- Needed: 800 a year, four on each spray drone.
- It joins the top of a landing leg to the underside of the central frame.
- Datum: the leg's vertical axis and the frame plate's underside; "inboard" is toward the aircraft's centre.
- Leg: round tube, 20 mm outside, to be removable.
- Frame: plate 1.2 mm thick, backed by four pillars with M4 threads, 6 and 50 mm inboard and 19 mm to each side.
- An 8 mm hose passes up through the plate 30 mm inboard, in a grommet 24 mm across. At two of the sockets it comes from inboard, just under the plate; at the other two it comes from one side, lower down.
- Load: the tank hangs on the legs. At full thrust each socket carries 150 N downward, acting 115 mm outboard and 39 mm to one side. Landings push the other way.
- Chemical spray.

The load hangs well outside the fixings, so the foot works as a lever. It bears on its inboard end, 56 mm from the leg, and pulls on the outer screws 50 mm from there. 150 N x 171 / 50 is about 510 N, or 255 N a screw. The load also hangs 39 mm to one side. If the outer screws, 38 mm apart, resist that alone, it moves 150 N x 39 / 38, about 155 N, from one to the other. The worse one then pulls about 410 N, which M4 carries easily into the pillars.

I mill the piece from 7075 and have it anodised against the spray. The foot is 4 mm thick and uses all four pillars, so the thin plate is only clamped between solid parts. A 25 mm slot, open inboard, splits the foot into two prongs. The grommet and the end of the hose's bend lie between them.

The leg stands in a boss 27 mm across, 22 mm deep in a 20.1 mm bore with a lead-in. An M4 bolt goes across it, 16 mm below the plate, so one bolt and nut release this end of the leg.

The model, in OpenSCAD:

```openscad
// Leg socket. Hangs on four pillars of the frame, with the hose between its prongs.

$fn = 96;
eps = 0.01;

CLEAR = 4.5;  // M4
LEAD_IN = 0.4;
PILLARS = [for (r = [130, 174], t = [-19, 19]) [r, t]];
HOSE_R = 150;
ROOT_HOSE_D = 25;  // clears the hose's grommet
LEG_D = 20;
LEG_R = 180;
LEG_SOCKET_D = 27;
LEG_SOCKET_H = 26;
LEG_SOCKET_T = 4;
LEG_SEAT = LEG_D + 0.1;
LEG_BOLT_D = 4.2;
LEG_BOLT_Z = -16;

holes = [for (p = PILLARS) [p[0] - LEG_R, p[1]]];

module foot() {
    x0 = holes[0][0];
    y0 = holes[0][1];
    x1 = holes[3][0];
    y1 = holes[3][1];

    offset(r = 5) offset(delta = -5)
        difference() {
            polygon([
                [x0 - 6, y0 - 6],
                [x1 + 4, y0 - 6],
                [LEG_SOCKET_D / 2, -10],
                [LEG_SOCKET_D / 2, 10],
                [x1 + 4, y1 + 6],
                [x0 - 6, y1 + 6]
            ]);
            translate([HOSE_R - LEG_R, 0]) {
                circle(d = ROOT_HOSE_D);
                translate([-LEG_R, -ROOT_HOSE_D / 2])
                    square([LEG_R, ROOT_HOSE_D]);
            }
        }
}

// Room for the leg, with a lead-in at its mouth
module seat() {
    r = LEG_SEAT / 2;
    rotate_extrude()
        polygon([
            [0, -LEG_SOCKET_T],
            [r, -LEG_SOCKET_T],
            [r, LEAD_IN - LEG_SOCKET_H],
            [r + LEAD_IN + eps, -LEG_SOCKET_H - eps],
            [0, -LEG_SOCKET_H - eps]
        ]);
}

module socket() {
    difference() {
        union() {
            translate([0, 0, -LEG_SOCKET_T])
                linear_extrude(LEG_SOCKET_T)
                    foot();
            translate([0, 0, -LEG_SOCKET_H])
                cylinder(d = LEG_SOCKET_D, h = LEG_SOCKET_H);
        }
        seat();
        for (p = holes)
            translate([p[0], p[1], -LEG_SOCKET_T - eps])
                cylinder(d = CLEAR, h = LEG_SOCKET_T + 2 * eps);
        translate([-20, 0, LEG_BOLT_Z])
            rotate([0, 90, 0])
                cylinder(d = LEG_BOLT_D, h = 40);
    }
}

socket();
```
